A pilot's camera, 19 mm wide, hangs between two flat cheeks at the nose of an aircraft, and this is one of them. The cheeks stand between two plates, which standoffs hold 42 mm apart. The camera's pivot is an M2 screw, 18 mm above the lower plate; a second M2 screw sits 5.5 mm behind it when the camera is level. Each plate is 3 mm thick and has a slot 7.05 mm long and 3.1 mm wide, centred 11 mm behind the pivot. The plates end 13 mm in front of the pivot, and a radio begins 36 mm behind it. The tilt is set by hand from level to at least 30° upward and must then hold against vibration. With two per aircraft we need 800 a year.

The slots call for a 3 mm sheet part, so the cheek is routed from 3 mm phenolic laminate, with no bending and no brackets.

A tab at top and bottom, 7 mm long and 2.8 mm high, drops into the plates' slots and stays below their outer faces. Rounded reliefs beside each tab let the shoulders seat flat. The shoulders stand 42.08 mm apart, 0.08 mm more than the standoffs, so the plates pinch the cheek and it can't rattle.

The pivot hole is 2.2 mm. The second screw runs in an arc slot of 5.5 mm radius. As the camera looks up, that screw moves down. The slot's ends stop it at level and at 35°, with the screw's play in the slot already taken off. Drawing both screws tight clamps the camera by friction.

The body reaches 21 mm behind the pivot, well short of the radio. In front it comes to a rounded point at the pivot's height, which keeps material round the hole and stays inside the plates' edge.

The model, in CadQuery:

```python
"""Camera cheek. Lies flat: x points to the aircraft's rear, y is the height above the lower plate; the pivot is at (-130, 18)."""

import math
import cadquery as cq

SHEET = 3
FOOT_H = 23
GAP = 42  # between the plates
Z_DECK = FOOT_H + SHEET
M2_CLEAR = 2.2
CAMERA_AT = (0, -130, Z_DECK + 18)
CAMERA_MAX = 35
CAMERA_LOCK_R = 5.5
CHEEK_BACK, CHEEK_FRONT, CHEEK_POINT, CHEEK_TAB, CHEEK_TAB_Y = -109, -133, -142, 7, -119
CHEEK_PINCH = 0.04


def rounded_plate(points, thickness):
    """A plate through (x, y, corner radius)."""
    plate = cq.Workplane("XY").polyline([p[:2] for p in points]).close().extrude(thickness)
    for radius in sorted({p[2] for p in points} - {0}):
        corners = [p[:2] for p in points if p[2] == radius]
        plate = (
            plate.edges("|Z")
            .filter(lambda e: any(math.dist((e.Center().x, e.Center().y), c) < 0.001 for c in corners))
            .fillet(radius)
        )
    return plate


pivot = (CAMERA_AT[1], CAMERA_AT[2] - Z_DECK)
back, front = CHEEK_TAB_Y + CHEEK_TAB / 2, CHEEK_TAB_Y - CHEEK_TAB / 2
tab, relief = SHEET - 0.2, 2.4


def edge(z, out):
    """A tab between two reliefs, which let its shoulders seat."""
    return [(front - relief, z, 0), (front - relief, z - out * 1.5, 1.1), (front, z - out * 1.5, 1.1), (front, z + out * tab, 0.5),
            (back, z + out * tab, 0.5), (back, z - out * 1.5, 1.1), (back + relief, z - out * 1.5, 1.1), (back + relief, z, 0)]


def around_pivot(radius, angle, along=0):
    """The point at a radius and angle about the pivot, moved along the tangent."""
    a = math.radians(angle)
    return (pivot[0] + radius * math.cos(a) - along * math.sin(a), pivot[1] + radius * math.sin(a) + along * math.cos(a))


low, high = -CHEEK_PINCH, GAP + CHEEK_PINCH
cheek = rounded_plate(
    [(CHEEK_FRONT, low, 1), *edge(low, -1), (CHEEK_BACK, low, 1), (CHEEK_BACK, high, 1), *edge(high, 1)[::-1], (CHEEK_FRONT, high, 1), (CHEEK_POINT, pivot[1], 8)],
    SHEET,
)
pivot_hole = cq.Workplane("XY").center(*pivot).circle(M2_CLEAR / 2).extrude(SHEET)

# The lock screw's arc slot ends the tilt both ways
play = math.degrees((M2_CLEAR - 2) / 2 / CAMERA_LOCK_R)
start, middle, end = play - CAMERA_MAX, -CAMERA_MAX / 2, -play
inner, outer = CAMERA_LOCK_R - M2_CLEAR / 2, CAMERA_LOCK_R + M2_CLEAR / 2
slot = (
    cq.Workplane("XY")
    .moveTo(*around_pivot(outer, start))
    .threePointArc(around_pivot(outer, middle), around_pivot(outer, end))
    .threePointArc(around_pivot(CAMERA_LOCK_R, end, M2_CLEAR / 2), around_pivot(inner, end))
    .threePointArc(around_pivot(inner, middle), around_pivot(inner, start))
    .threePointArc(around_pivot(CAMERA_LOCK_R, start, -M2_CLEAR / 2), around_pivot(outer, start))
    .close()
    .extrude(SHEET)
)

result = cheek.cut(pivot_hole).cut(slot)
```
